This spindle turns a hand knob's rotation into the stroke of a vacuum valve. A bellows seals the valve, so the spindle works in room air. Heights are from the floor of the stem's slot, valve shut.
- Stem: doesn't turn. Its T-slot is 6 mm wide and 2 mm high, with a 4 mm throat up to 3.3 mm. The spindle enters from the side, and must push and pull.
- Stroke: 1.5 mm in 1.5 turns, with a firm stop when open. It stays where it is left.
- Stainless bonnet, lowered over the spindle: 9.2 mm bore up to 6.8 mm, then an M8 x 1 thread up to 13.8 mm.
- Knob: hub from 14.8 to 19.8 mm with a 4.5 mm square hole, held by an M4 locking nut 5 mm high. A cap closes it at 25.8 mm.
- A hand's full torque is 1.5 N m, or up to about 2 kN along the axis when shutting (1.5 N m / 0.76 mm: 0.16 mm for the pitch, 0.6 mm for friction of 0.1 at thread and tip).
- Yearly need: 90.

One turned piece does four jobs, in order from the bottom.

- *Button, 5.7 x 1.9 mm, on a 3.7 mm neck.* It hooks into the stem's slot and turns there while it pushes or pulls. The neck is the thinnest section under thrust, at about 185 MPa (2000 N / 10.8 mm²). The bar must therefore yield at 250 MPa or more, as drawn aluminium bronze does.
- *Collar, 9 mm.* Its top lies 1.5 mm below the end of the bonnet's bore, so it stops the valve at full stroke. Everything above it passes through the M8 thread as the bonnet comes down.
- *M8 x 1 thread.* A pitch of 1 mm gives the stroke in 1.5 turns, and is fine enough to hold its place. About 4.3 mm of full thread stays engaged when open.
- *Shoulder, 4.45 mm square and M4 end.* The square takes the torque. The nut clamps the knob on the shoulder, 1 mm above the bonnet when shut. The end stops 0.5 mm under the cap.

Aluminium bronze runs on the stainless bonnet without seizing, as stainless on stainless might.

CAD program (CadQuery, mm):

```python
"""Valve spindle. Button, collar and thread, then a shoulder and a square for the knob.
The floor of the stem's slot is at z = 21.7."""

import cadquery as cq

FINE_EDGE = 0.2
LEAD_IN = 0.5
GUIDE_PLAY = 0.1
T_SLOT_Z, T_SLOT_W, T_SLOT_H, THROAT_W, BUTTON_PLAY = 21.7, 6, 2, 4, 0.3
SPINDLE_THREAD = 8
SPINDLE_PITCH = 1
SPINDLE_ROOT = 6.6
SPINDLE_COLLAR_D, SPINDLE_COLLAR_Z, SPINDLE_COLLAR_TOP, SPINDLE_TOP = 9, 25.5, 27, 47
KNOB_SEAT_Z, KNOB_SQUARE, SHANK_D, SHANK_TOP, SHANK_PLAY = 36.5, 4.5, 6, 40, 0.05
KNOB_THREAD = 4


def bar(d, z0, z1, edge=0):
    """A round length along z, with both edges broken."""
    p = cq.Workplane("XY").workplane(offset=z0).circle(d / 2).extrude(z1 - z0)
    if edge:
        p = p.edges("%CIRCLE").chamfer(edge)
    return p


def threaded(d, shank, z0, z1):
    """A thread's length, chamfered at both ends down to its shank."""
    return bar(d, z0, z1, (d - shank) / 2)


result = (
    cq.Workplane("XY")
    .workplane(offset=KNOB_SEAT_Z)
    .rect(KNOB_SQUARE - SHANK_PLAY, KNOB_SQUARE - SHANK_PLAY)
    .extrude(SHANK_TOP - KNOB_SEAT_Z)
    .intersect(bar(SHANK_D, KNOB_SEAT_Z, SHANK_TOP))
    .union(bar(KNOB_THREAD, KNOB_SEAT_Z, SPINDLE_TOP, LEAD_IN))
    .union(threaded(SPINDLE_THREAD, SPINDLE_ROOT, SPINDLE_COLLAR_TOP + 2 * SPINDLE_PITCH, KNOB_SEAT_Z))
    .union(bar(SPINDLE_ROOT, SPINDLE_COLLAR_TOP, KNOB_SEAT_Z))
    .union(bar(SPINDLE_COLLAR_D, SPINDLE_COLLAR_Z, SPINDLE_COLLAR_TOP, FINE_EDGE))
    .union(bar(THROAT_W - BUTTON_PLAY, T_SLOT_Z, SPINDLE_COLLAR_Z))
    .union(bar(T_SLOT_W - BUTTON_PLAY, T_SLOT_Z, T_SLOT_Z + T_SLOT_H - GUIDE_PLAY, FINE_EDGE))
)
```
